This is the fixed core of a small outrunner motor on a drone arm: it joins stator, bearings and arm. z = 0 is the arm's top face, on the shaft axis.

The stator has a 6.5 bore and lies from z = 1.2 to 4.2. Its windings hang down to z = 0.6. Around it turns a magnet with a 0.15 mm air gap, so stator and shaft must be concentric. The bell's rim comes down to z = 0.8. Two flanged bearings, 5 x 2.5 with flange 6.2 x 0.6, carry the 2 mm shaft; the upper one's top face is at z = 4.8, the lower one's underside at z = -2.6.

The arm has a pocket 15.3 in diameter and 2 deep. Three M1.6 x 3.5 screws come up through its 1.5 floor, on an 11 circle at 60°, 180° and 300°. A 6.6 hole through the middle of the floor clears the lower bearing's flange and the end of the shaft. The motor wires go down at 0°, radius 5.8, through an opening in the floor 3.4 wide.

Thrust is 1.2 N upward, torque 13 mN m. We need 400,000 a year.

The air gap of 0.15 mm settles the process. Bearing bore and stator seat must share one axis, so I turn both in one chucking from 6061 bar. Screw threads and the wire slot follow on the mill.

The bore is 4.99 mm right through, a press fit for both bearings. Their flanges rest on the end faces at z = 4.2 and -2, so thrust goes into a shoulder and not into the fit. The tube outside is 6.46 mm, which leaves 0.02 mm a side for adhesive under the stator and a wall of 0.73 mm. A step of 7.6 mm diameter sets the stator's height at z = 1.2.

The flange is 15 mm across and fills the arm's pocket. It ends at z = 0.4, 0.2 mm below the windings. At 2.4 mm thick it gives the screws 2 mm of thread, and their tips stay inside it. The wire slot is open at the rim, midway between two screws.

The model, in CadQuery:

```python
"""Motor base."""

import math
import cadquery as cq

BASE_D, BASE_Z, BASE_STEP_D, BASE_TUBE_D = 15, (-2, 0.4), 7.6, 6.46
BASE_PCD = 11
BASE_SCREWS = (60, 180, 300)
WIRE_WAY_R = 5.8
WIRE_WAY_W = 3.2
STATOR_Z = (1.2, 4.2)
BASE_BORE, BORE_CHAMFER = 4.99, 0.15  # N7 for the bearings
M16 = 1.6


def polar(r, degrees, x=0.0, y=0.0):
    return x + r * math.cos(math.radians(degrees)), y + r * math.sin(math.radians(degrees))


def base_profile():
    """Half section (r, z) from the bore round the outside."""
    (z0, z1), bore = BASE_Z, BASE_BORE / 2
    return [(bore, z0 + BORE_CHAMFER), (bore + BORE_CHAMFER, z0), (BASE_D / 2 - 0.2, z0), (BASE_D / 2, z0 + 0.2), (BASE_D / 2, z1), (BASE_STEP_D / 2, z1), (BASE_STEP_D / 2, STATOR_Z[0]),
            (BASE_TUBE_D / 2, STATOR_Z[0]), (BASE_TUBE_D / 2, STATOR_Z[1] - 0.2), (BASE_TUBE_D / 2 - 0.2, STATOR_Z[1]), (bore + BORE_CHAMFER, STATOR_Z[1]), (bore, STATOR_Z[1] - BORE_CHAMFER)]


def make_motor_base():
    base = cq.Workplane("XZ").polyline(base_profile()).close().revolve(360, (0, 0), (0, 1))
    flange = cq.Workplane("XY").workplane(offset=BASE_Z[0])
    height = BASE_Z[1] - BASE_Z[0]
    screws = flange.pushPoints([polar(BASE_PCD / 2, a) for a in BASE_SCREWS]).circle(M16 / 2).extrude(height)
    wire_way = flange.pushPoints([(WIRE_WAY_R + 2, 0)]).slot2D(4 + WIRE_WAY_W, WIRE_WAY_W).extrude(height)
    return base.cut(screws).cut(wire_way)


result = make_motor_base()
```
